This part joins gear and motor in a robot's shoulder joint. Zero is the gear's end face, plus toward the motor.

- Gear: 142 mm across, with a centring recess 114 across and 2.4 deep. Inside it is hollow, 79 across, free down to -26.
- Joint housing: bored 142, with a shoulder at +9 whose opening is 114. Twelve M5 screws on a 129 circle clamp housing, this part and gear; they carry 433 N m.
- Gear and motor must also hold together before the housing goes on. For this the gear has three more M5 threads, evenly spaced on the 129 circle, each midway between two of the twelve.
- Stator, bonded in: 100 across, 41 long, with end windings of 3 mm that need 1 mm of room.
- Shaft: bearing 25 × 37 × 7, bonded in, and lip seal 25 × 33 × 4 keep grease out of the motor. The gear thrusts with 270 N.
- A motor cover, 100 across, enters 2.5 mm; three M3 screws on a 106 circle hold it.
- Heat: 33 W. 80 a year.

Stator, bearing and gear must share one axis, so I turn the case from 6061 bar, which also carries the 33 W away. The bores step down from the motor's end: 100 for the stator, 37.02 for the bearing, 33 for the seal. One chucking can cut all three.

To keep the joint short, bearing and seal sit in a nose, 45 mm across, that reaches into the hollow gear to -10.5. That leaves the case's depth to the stator. The floor between is only 3 mm thick, as it carries just the 270 N of thrust. The bearing's shoulder stops thrust toward the gear; toward the motor the bond holds it, with only 0.3 N/mm² on it.

A flange 9 mm thick fills the gap between gear and housing shoulder. Twelve 5.5 mm holes let the main screws clamp it, so the torque passes by friction. Three more, countersunk, hold the case to the gear beforehand. A pilot of 113.98 mm centres it. The barrel is 112 across, to pass the 114 opening, and its 6 mm wall takes the three M3 threads.

The seal's rubber is about 0.2 mm larger across than its bore, and a sharp mouth would shave it as it is pressed in. So the mouth, at the gear's end, has a lead-in 0.5 mm deep at 20° to the axis, which opens it to 33.36 mm. The seal sits beyond the lead-in, 0.5 mm inside the nose's end, and stays 0.5 mm clear of the bearing.

CAD program (CadQuery, mm):

```python
"""Motor case 32. The brief's zero, the gear's end face, lies at z = 49 here; plus points the same way."""

import math
import cadquery as cq

PITCH = {3: 0.5}
TAP_DRILL = {3: 2.5}
CLEAR = {5: 5.5}
SUNK_HEAD = 2.24  # ISO 10642: head across, in thread diameters
COLLAR_PLAY = 0.12  # off a hub, spigot or flange in a casting's milled bore
SNUG = 0.02  # the play of the motor's pilot in the gear, and of the front bearing in its seat
LEAD_IN = 0.5
SEAL_SLOPE = 20  # degrees to the axis, of the lead-in to the seal's bore; the seal sits beyond it

m = 5
gear_d = 142  # the gear's outside
race_d = 114
case_pcd = 129
gear_top = 49
flange_t = 9
stator_d = 100
stator_h = 41
bearing_d = 37
bearing_h = 7
seal_d = 33
seal_h = 4

WINDING, WINDING_GAP = 3, 1  # end turns of a stator, and the room beyond them
CASE_FLOOR, NOSE_WALL, SHIELD_SPIGOT = 3, 4, 2.5  # the motor case under the stator and round the front bearing; the end shield's length in it
PILOT_H = 1.5
HOUSING_SCREWS = 12
PILLAR_ANGLE = 60

case_d = stator_d + 12
pillar_pcd = stator_d + 6
ledge_z = gear_top + flange_t
floor_z = gear_top - PILOT_H + CASE_FLOOR  # of the motor case
front_z = floor_z - bearing_h
seal_z = front_z - seal_h - 1
stator_z = floor_z + WINDING_GAP
stator_top = stator_z + stator_h
shield_z = stator_top + WINDING_GAP
case_top = shield_z + SHIELD_SPIGOT

# Front bearing and seal sit in a nose inside the flexspline, which leaves the case's whole depth to the stator.
r, seat, nose = (gear_d - COLLAR_PLAY) / 2, stator_z + WINDING, bearing_d / 2 + NOSE_WALL
pilot, pilot_z = (race_d - SNUG) / 2, gear_top - PILOT_H
outside = [
    (case_d / 2 - LEAD_IN, case_top),
    (case_d / 2, case_top - LEAD_IN),
    (case_d / 2, ledge_z),
    (r - LEAD_IN, ledge_z),
    (r, ledge_z - LEAD_IN),
    (r, gear_top),
    (pilot, gear_top),
    (pilot, pilot_z + 0.3),
    (pilot - 0.3, pilot_z),
    (nose, pilot_z),
    (nose, seal_z + LEAD_IN),
    (nose - LEAD_IN, seal_z),
]
inside = [
    (stator_d / 2 + LEAD_IN, case_top),
    (stator_d / 2, case_top - LEAD_IN),
    (stator_d / 2, seat),
    (stator_d / 2 - 1, seat),
    (stator_d / 2 - 1, floor_z),
    (bearing_d / 2 + 0.3, floor_z),
    ((bearing_d + SNUG) / 2, floor_z - 0.3),
    ((bearing_d + SNUG) / 2, front_z),
    (seal_d / 2, front_z),
    (seal_d / 2, seal_z + LEAD_IN),
    (seal_d / 2 + LEAD_IN * math.tan(math.radians(SEAL_SLOPE)), seal_z),
]

# Flange screws: the housing's, and three countersunk ones between them
piece = (
    cq.Workplane("XZ")
    .polyline([*outside, *inside[::-1]])
    .close()
    .revolve(360, (0, 0), (0, 1))
    .copyWorkplane(cq.Workplane("XY", origin=(0, 0, ledge_z)))
    .polarArray(case_pcd / 2, 0, 360, HOUSING_SCREWS)
    .hole(CLEAR[m])
    .polarArray(case_pcd / 2, 180 / HOUSING_SCREWS, 360, 3)
    .cskHole(CLEAR[m], SUNK_HEAD * m, 90)
)

# Pillar holes, with threads at the major diameter, and the drill's point
tap, tap_depth = 3, 7
drill_r, depth = TAP_DRILL[tap] / 2, tap_depth + 2 * PITCH[tap]
tapped = (
    cq.Workplane("XZ")
    .polyline([
        (0, 0),
        (tap / 2, 0),
        (tap / 2, -tap_depth),
        (drill_r, -tap_depth),
        (drill_r, -depth),
        (0, -depth - 0.6 * drill_r),
    ])
    .close()
    .revolve(360, (0, 0), (0, 1))
    .val()
)
pillar_holes = (
    cq.Workplane("XY", origin=(0, 0, case_top))
    .polarArray(pillar_pcd / 2, PILLAR_ANGLE, 360, 3)
    .eachpoint(lambda loc: tapped.moved(loc), True)
)

result = piece.cut(pillar_holes)
```
